Grippers are bolted to a rental robot here, and changed often. Datum: the last reducer's output face, z outward, in mm; 0° points left, 90° up.

- Tool side: ISO 9409-1-100-6-M8, with a 125 rim, a 63 H7 recess, six M8 on a 100 circle from 0° and an 8 H7 pin hole at 90°. The face lies at most 20 ahead of the datum.
- Reducer: an output face 98 wide; in it a centring recess 50 wide and 5 deep; six M8 threads at radius 40, at 17°, 43°, 137°, 163°, 257° and 283°; a hole for a 6 mm pin at radius 37, 210°.
- Old grease leaves the reducer on its axis and needs a way out that can be closed.
- A 5 mm gauge blade from the housing's top must find zero.
- 50 kg load; 412 N m peak about the axis.
- 300 a year.

Tools come and go, so the threads must last. I make the flange of C45, turned, drilled, engraved and blackened; aluminium threads would wear sooner.

It is 16 mm thick. That lets the six M8 screws into the reducer sink 9 mm, 1 mm below the tool face, with 7 mm of steel under their heads. It also gives the tool's M8 threads two diameters of depth. The screws sit in pairs between the tool's threads and leave about 5 mm of metal up to these, but only 1.2 mm to the recess.

The tool's threads run right through, and the edge of the reducer's face lies behind them. A tool screw that reaches in more than 16 mm jams against it and leaves the gripper loose, though it feels tight. Blind threads would only stop it sooner, so the robot's handbook must limit the reach to 15 mm. A rental robot and its handbook are easily parted, so the flange's rim carries the limit too: "M8 MAX 15 mm DEEP", engraved 5 mm high before blackening. Neither stops a long screw: before a gripper is bolted on, someone must measure how far its screws stand out behind it.

By friction the six screws into the reducer, of class 12.9, hold 6 × 27 kN × 0.12 × 40 mm = 780 N m, against 412. A 50 mm spigot, 4 mm long, centres the flange, and the 6 mm pin only sets its angle.

The grease outlet is an M10 × 1 thread on the axis. Its plug lies in a 4 mm counterbore below the 6 mm deep recess, clear of any tool's spigot. A 5 mm notch at the top of the rear edge takes the gauge blade.

CAD program (build123d, mm):

```python
"""Tool flange."""

import math
from dataclasses import dataclass, replace
from build123d import *

FRONT, BACK, LEFT, RIGHT, UP, DOWN = (1, 0, 0), (-1, 0, 0), (0, 1, 0), (0, -1, 0), (0, 0, 1), (0, 0, -1)
STOCK = 3  # left on a cast face that is machined
LEAD = 0.5  # lead-in chamfer of seats and shafts
PLAY = 0.03  # off the diameter of a spigot or a sliding shaft
NOTCH_WIDTH = 5  # of the zero marks
METRIC = {3: (0.5, 3.4, 5.5, 6.5, 2.5), 4: (0.7, 4.5, 7, 8, 3), 5: (0.8, 5.5, 8.5, 10, 4), 6: (1, 6.6, 10, 11, 5),
          8: (1.25, 9, 13, 14.5, 6), 10: (1.5, 11, 16, 17.5, 8), 12: (1.75, 13.5, 18, 20, 10), 16: (2, 17.5, 24, 26, 14)}


def axis_of(way):
    return [abs(round(v)) for v in way].index(1)


def opposite(way):
    return tuple(-v for v in way)


def spot(way, level, a=0, b=0):
    place = [a, b]
    place.insert(axis_of(way), level)
    return Vector(*place)


def frame(way, level, a=0, b=0, turn=0):
    """The place of a round piece whose own z points that way."""
    return Plane(spot(way, level, a, b), x_dir=FRONT if axis_of(way) else LEFT, z_dir=way).location * Rot(0, 0, turn)


def polar(radius, angle, about=(0, 0)):
    return about[0] + radius * math.cos(math.radians(angle)), about[1] + radius * math.sin(math.radians(angle))


def ring(circle, count, first=0, about=(0, 0)):
    return tuple(polar(circle / 2, first + 360 * k / count, about) for k in range(count))


def disc(d, about=(0, 0)):
    return ((*about, d / 2),)


def steps(z, *lands, inside=False):
    """A turned contour (diameter, z) from z on through lands (diameter, end), with its outer corners chamfered."""
    side, points = -1 if inside else 1, []
    for k, (d, end) in enumerate(lands):
        before, after = (not 0 <= n < len(lands) or side * (d - lands[n][0]) > 3 * LEAD for n in (k - 1, k + 1))
        points += [(d - 2 * side * LEAD, z), (d, z + LEAD)] if before else [(d, z)]
        points += [(d, end - LEAD), (d - 2 * side * LEAD, end)] if after else [(d, end)]
        z = end
    return tuple(points)


def bores(z, *lands):
    return steps(z, *lands, inside=True)


def backward(contour):
    """A turned contour from its other end; an arc's radius stands with the point that it leads to."""
    return [(*a[:2], *b[2:]) for a, b in zip(contour, (*contour[1:], ()))][::-1]


@dataclass(frozen=True)
class Cut:
    """A milled feature that reaches from its floor outward by depth: an open "face", a "pocket", a deep "bore", a "seat" with a fit and a lead-in, or a flange's "back"."""
    name: str
    kind: str
    way: tuple
    floor: float
    outline: tuple
    depth: float = STOCK + 1
    cored: float = 0  # diameter that is already open


def zero_mark(way, floor, start, end, depth=5):
    """A notch. Each joint has one on both its links, and at zero a gauge blade lies in the two."""
    return Cut("zero mark", "pocket", way, floor, (*disc(NOTCH_WIDTH, start), *disc(NOTCH_WIDTH, end)), depth)


@dataclass(frozen=True)
class Screws:
    """A set of screws. Their heads face way; the tapped face is at level, the heads bear grip above it, sunk by sink."""
    name: str
    size: int
    length: float
    way: tuple
    level: float
    points: tuple
    grip: float = 0
    sink: float = 0
    fine: float = 0  # pitch, if not coarse
    port: float = 0  # depth of a grease way under the thread
    relief: tuple = None  # of a diamond pin: the place of the spigot or round pin toward which its head is relieved

    @property
    def pitch(self):
        return self.fine or METRIC[self.size][0]

    @property
    def thread(self):
        return self.length - self.grip + 2 * self.pitch

    @property
    def drilled(self):
        return max(self.port, self.thread + 2 * self.pitch)

    @property
    def seat(self):
        """The level on which the heads bear."""
        return self.level + sum(self.way) * self.grip

    @property
    def mating(self):
        """Dowels, as the other piece takes them."""
        return replace(self, way=opposite(self.way))

    @property
    def places(self):
        return [frame(self.way, self.level, *p) * Pos(0, 0, self.grip) for p in self.points]

    @property
    def copies(self):
        return [f"{self.name}-{k + 1}" for k in range(len(self.points))]

    def within(self, place):
        """The same set on the axes of a piece that stands at place."""
        own = [place.inverse() * frame(self.way, self.level, *p) for p in self.points]
        return replace(self, way=UP if own[0].z_axis.direction.Z > 0 else DOWN, level=round(own[0].position.Z, 6), points=tuple((p.position.X, p.position.Y) for p in own))


def dowels(name, d, length, way, level, *points, relief=None):
    """Pins that stand half in the piece on each side of level."""
    return Screws(name, d, length, way, level, points, grip=-length / 2, relief=relief)


@dataclass(frozen=True)
class Turned:
    outside: tuple
    inside: tuple = ()
    grooves: tuple = ()  # (circlip, z at which its groove begins)


@dataclass(frozen=True)
class Reducer:
    """A cycloidal reducer: z = 0 is the face of its rim that seats; the carrier runs from its rear to its output face."""
    name: str
    ratio: float
    rated: float
    peak: float
    kg: float
    rim: tuple  # diameter, thickness
    spigot: tuple  # diameter, length
    body: tuple  # diameter, end
    carrier: tuple  # diameter, rear, output
    race: float  # outer diameter of the main bearings and the lip seal
    sun: tuple  # the input's diameter, bore, and both ends
    input_bearing: tuple = None  # outer diameter and width of the two ball bearings that carry the input
    mouth: float = 0  # without them: the bore by which the input gear comes in, on its motor's shaft


HAND_LENGTH = 190  # wrist centre to the tool face
J6_REDUCER = Reducer("cycloidal reducer 20E", 57, 167, 412, 4.7, (142, 30), (114, 26), (112, 32), (98, -24, 36), 106, (20, 0, -25, 28), (32, 7))
J6_SEAT = 138
J6_FACE = J6_SEAT + J6_REDUCER.carrier[2]
FLANGE_PLACE = frame(FRONT, J6_FACE)
FLANGE_THICK, FLANGE_PILOT_D = HAND_LENGTH - J6_FACE, 50
TOOL_FLANGE = Turned(steps(-4, (FLANGE_PILOT_D - PLAY, 0), (125, FLANGE_THICK)), ((0, FLANGE_THICK - 6), (63, FLANGE_THICK - 6), *bores(0, (63, FLANGE_THICK))[2:]))
TOOL_HOLES = Screws("Tool hole", 8, FLANGE_THICK, UP, FLANGE_THICK, ring(100, 6))  # the reducer's face lies behind them; the rim's engraving, "M8 MAX 15 mm DEEP", isn't drawn
TOOL_PIN = dowels("Tool pin", 8, 16, UP, FLANGE_THICK, polar(50, 90))
FLANGE_SCREWS = Screws("Tool flange screw", 8, 20, FRONT, J6_FACE, tuple(polar(40, a + k) for a in (30, 150, 270) for k in (-13, 13)), 7, 9)
J6_DOWEL = dowels("J6 dowel", 6, 12, BACK, J6_FACE, polar(37, 210), relief=(0, 0))
J6_PLUG = Screws("J6 outlet plug", 10, 8, UP, FLANGE_THICK - 10, ((0, 0),), fine=1)  # in the tool flange, below its recess
FLANGE_CUTS = [Cut("outlet spot", "pocket", UP, J6_PLUG.level, disc(16), 4), zero_mark(DOWN, 5, (0, 61), (0, 66))]


def tangents(outline):
    """The straights of an outline: where the belt leaves each circle and meets the next."""
    straights = []
    for (a0, b0, r0), (a1, b1, r1) in zip(outline, (*outline[1:], outline[0])):
        angle = math.degrees(math.atan2(b1 - b0, a1 - a0) - math.acos((r0 - r1) / math.hypot(a1 - a0, b1 - b0)))
        straights.append((polar(r0, angle, (a0, b0)), polar(r1, angle, (a1, b1))))
    return straights


def drawn(outline):
    """An outline as a face on the xy plane."""
    if len(outline) == 1:
        return Face(Wire.make_circle(outline[0][2], Plane((*outline[0][:2], 0))))
    straights, edges = tangents(outline), []
    for (start, end), (following, _) in zip(straights, (*straights[1:], straights[0])):
        edges.append(Edge.make_line(start, end))
        if math.dist(end, following) > 1e-6:
            edges.append(Edge.make_tangent_arc(end, Vector(end) - Vector(start), following))
    return Face(Wire(edges))


def seen_from(outline, way, place):
    """An outline that lies across way, on the axes of place."""
    own = [(*tuple((place.inverse() * Pos(spot(way, 0, a, b))).position)[:2], r) for a, b, r in outline]
    return own if place.z_axis.direction.dot(Vector((FRONT, RIGHT, UP)[axis_of(way)])) > 0 else own[::-1]


def prism(outline, way, start, end, draft=0, edge=0):
    """An outline extruded along way's axis from one level to another, narrowing by draft, its far edge rounded."""
    place = frame(tuple(math.copysign(v, end - start) for v in way), start)
    face, height = drawn(seen_from(outline, way, place)), (0, 0, abs(end - start))
    body = Solid.extrude_taper(face, height, draft) if draft else Solid.extrude(face, height)
    if edge:
        body = body.fillet(edge, body.faces().sort_by(Axis.Z)[-1].edges())
    return body.move(place)


def remove(*bodies):
    add(list(bodies), mode=Mode.SUBTRACT)


def revolved(points):
    """A body about z through points (diameter, z); a third number makes the way to that point an arc of that radius."""
    with BuildLine(Plane.XZ) as contour:
        for a, b in zip(points, (*points[1:], points[0][:2])):
            if len(b) > 2:
                RadiusArc((a[0] / 2, a[1]), (b[0] / 2, b[1]), -b[2])
            elif math.dist(a[:2], b) > 1e-6:
                Line((a[0] / 2, a[1]), (b[0] / 2, b[1]))
    return Solid.revolve(Face(contour.wire()), 360, Axis.Z)


def tube(outer, inner, z0, z1):
    return revolved([(inner, z0), (outer, z0), (outer, z1), (inner, z1)])


def turn(shape):
    """Adds a turned body with its bore and circlip grooves."""
    first, last = shape.outside[0][1], shape.outside[-1][1]
    inside = [*([] if shape.inside and shape.inside[0][1] == first else [(0, first)]), *shape.inside, *([] if shape.inside and shape.inside[-1][1] == last else [(0, last)])]
    add(revolved([*shape.outside, *backward(inside)]))
    for clip, z in shape.grooves:
        remove(tube(*sorted((clip.groove, 2 * clip.d - clip.groove), reverse=True), z, z + clip.slot))


def cutter(cut):
    if cut.kind != "seat":
        return prism(cut.outline, cut.way, cut.floor, cut.floor + sum(cut.way) * cut.depth)
    a, b, r = cut.outline[0]
    bore = [(0, 0), (2 * r, 0), (2 * r, cut.depth - LEAD), (2 * r + 2 * LEAD + 0.2, cut.depth + 0.1), (0, cut.depth + 0.1)]
    return revolved(bore).move(frame(cut.way, cut.floor, a, b))


def machine(cuts):
    """Takes away milled faces, pockets and seats."""
    remove(*map(cutter, cuts))


def holes(screws, contour):
    hole = revolved([(0, contour[0][1]), *contour, (0, contour[-1][1])])
    return [hole.moved(frame(screws.way, screws.level, *p)) for p in screws.points]


def tap(*sets):
    """Tapped holes, with the drilled hole under the thread."""
    remove(*[hole for s in sets for hole in holes(s, [(s.size - s.pitch, -s.drilled), (s.size - s.pitch, -s.thread), (s.size, -s.thread), (s.size, 0.01)])])


def drill(*sets):
    """Clearance holes, with counterbores where the heads are sunk."""
    cutters = []
    for s in sets:
        _, clear, _, sunk, _ = METRIC[s.size]
        cutters += holes(s, [(clear, -0.01), *([(clear, s.grip), (sunk, s.grip), (sunk, s.grip + s.sink + 0.01)] if s.sink else [(clear, s.grip + 0.01)])])
    remove(*cutters)


def ream(*sets):
    """Dowel holes, in the face that looks the pins' way."""
    remove(*[hole for pins in sets for hole in holes(pins, [(pins.size, -pins.length / 2 - 1), (pins.size, 0.01)])])


with BuildPart() as flange:
    turn(TOOL_FLANGE)
    drill(FLANGE_SCREWS.within(FLANGE_PLACE))
    machine(FLANGE_CUTS)
    tap(TOOL_HOLES, J6_PLUG)
    ream(TOOL_PIN, J6_DOWEL.within(FLANGE_PLACE))

result = flange.part
```
